- Needed: a ring that sets the preload of a taper roller bearing and holds the shaft's oil seal, where a camshaft leaves its gearbox.
- All depths run inward from the outer face of the bearing's cartridge.
- Cartridge: M58 × 1.5 thread to 8 mm; a 59 mm groove to 10.6 mm with an O-ring of 2 mm cord; then a 56.4 mm bore to 12 mm.
- Bearing 30205: the cup, 52 mm outside, starts at 11 mm. Touch it only outside 44 mm diameter; the cage inside needs 2 mm of room.
- Shaft: 24.9 mm, up to 60 turns a minute. Its seal is 25 × 40 × 7 mm.
- Lock: a 3 mm brass pad presses radially on the thread, centred at 6 mm.
- Thrust from the bearing: 0.55 kN plus preload.
- It is adjusted from outside, with the shaft in place.
- Oil inside, dust outside; neither may pass.
- 300 a year.

Preload needs fine axial setting, and the 1.5 mm pitch gives 1.5/360 = 0.004 mm per degree. The ring is turned from C45. Thread and seal seat are cut in one chucking, so the seal sits true to the bearing's axis.

The thread is 7.5 mm long with its run-out, which reaches across the locking pad. Behind it a plain 55.8 mm nose passes through the O-ring. The gap of (59 − 55.8)/2 = 1.6 mm squeezes the 2 mm cord by 20%, and stays the same as the ring is screwed in or out.

The nose ends 11 mm deep and presses on the cup. A recess 45 mm across and 2 mm deep keeps it off the cage.

The seal's seat is 40 mm wide and 7.3 mm deep, so the whole seal fits inside. A shoulder with a 32 mm bore backs it and clears the shaft by 3.5 mm. Four 4 mm spanner holes sit between seal and thread, within reach while the shaft is in place.

CAD program (FreeCAD, mm):

```python
"""Seal ring."""

import math
import FreeCAD as App
import Part
from FreeCAD import Vector

LEAD_IN = 0.5
GLAND_DEPTH = 1.6
SPANNER_D = 4
SPANNER_DEPTH = 5
RING_D, RING_CIRCLE, RING_HOLES_AT = 58, 47, 86
RING_L = 11
RING_THREAD_L = 7.5
RING_BORE = 32
RELIEF_D = 59
NOSE_D = RELIEF_D - 2 * GLAND_DEPTH  # the thread's relief holds an O-ring, which seals on the ring's nose at any setting
CAGE_ROOM_D, CAGE_ROOM = 45, 2  # the nose bears on the cup alone, clear of a 30205's cage
SEAL_D = 40
SEAL_DEPTH = 7.3

ORIGIN = Vector(0, 0, 0)
AXIS = Vector(0, 0, 1)


def section(*points):
    """Half section of a round piece, from (diameter, z) corners."""
    corners = [Vector(d / 2, 0, z) for d, z in points]
    return Part.Face(Part.makePolygon(corners + corners[:1]))


def point_length(d):
    return d / 2 / math.tan(math.radians(59))


def drilled(d, depth):
    """A blind hole along -z, with the drill's point."""
    return section((0, 0), (d, 0), (d, -depth), (0, -depth - point_length(d))).revolve(ORIGIN, AXIS, 360)


def make_blind_ring():
    start = (RING_D - NOSE_D) / 2 - RING_THREAD_L
    ring = section((0, 0), (RING_D - 2 * LEAD_IN, 0), (RING_D, -LEAD_IN), (RING_D, start), (NOSE_D, -RING_THREAD_L), (NOSE_D, LEAD_IN - RING_L), (NOSE_D - LEAD_IN, -RING_L),
                   (CAGE_ROOM_D, -RING_L), (CAGE_ROOM_D, CAGE_ROOM - RING_L), (0, CAGE_ROOM - RING_L)).revolve(ORIGIN, AXIS, 360)
    hole = drilled(SPANNER_D, SPANNER_DEPTH).translated(Vector(RING_CIRCLE / 2, 0, 0))
    return ring.cut([hole.rotated(ORIGIN, AXIS, RING_HOLES_AT + 90 * i) for i in range(4)])


bore = section((0, 0), (SEAL_D + 0.6, 0), (SEAL_D, -0.8), (SEAL_D, -SEAL_DEPTH), (RING_BORE, -SEAL_DEPTH), (RING_BORE, -RING_L), (0, -RING_L)).revolve(ORIGIN, AXIS, 360)

result = make_blind_ring().cut(bore)
Part.show(result)
```
